Two frame modules of a robot track are bolted end to end through their hollow cross members. Tightening the bolts would crush those members, so each bolt needs a part that takes the clamping force through the hollow.

- Cross member: steel tube 80 mm square with 4 mm walls, crossed at right angles by the bolt
- Bolt: M12, clamping with up to 40 kN
- The bolt needs at least 2 mm of play in diameter, as the two modules are welded separately
- Washer on the outer face: 37 mm across, 13 mm hole; it must cover the part's end
- The holes in the cross member will be drilled to suit
- Yearly need: 480

The clamping force has to pass from one face of the cross member to the other without leaning on its 4 mm walls. A round tube, 80 long and flush with both faces, does that.

The bore is 15, which gives the M12 bolt 3 mm of play. The outside is 22, so the wall is 3.5 and the section is π/4 × (22² − 15²) = 203 mm². At 40 kN that is 197 MPa, below the 235 MPa yield of S235. With a 2 mm wall the section would be 107 mm² and the stress 374 MPa, so it would squash. The 37 mm washer covers the end fully.

It is sawn from stock tube and welded into the cross member, which keeps it in place while the modules are brought together. The cut has to give square, clean ends and the right length: an 80 mm square tube may measure 0.8 mm more or less, and a sleeve shorter than the cross member would leave the force on the walls. So each sleeve is cut to its cross member as measured, or up to 0.5 mm over. After welding, the seams and any excess length are ground flush with both faces, so that the washer lies flat on the sleeve's end.

The part in CadQuery (millimetres):

```python
"""Splice sleeve."""

import cadquery as cq

TUBE = 80
SLEEVE_D = 22
SLEEVE_WALL = 3.5

result = (
    cq.Workplane("XY", origin=(0, 0, -TUBE / 2))
    .circle(SLEEVE_D / 2)
    .circle(SLEEVE_D / 2 - SLEEVE_WALL)
    .extrude(TUBE)
)
```
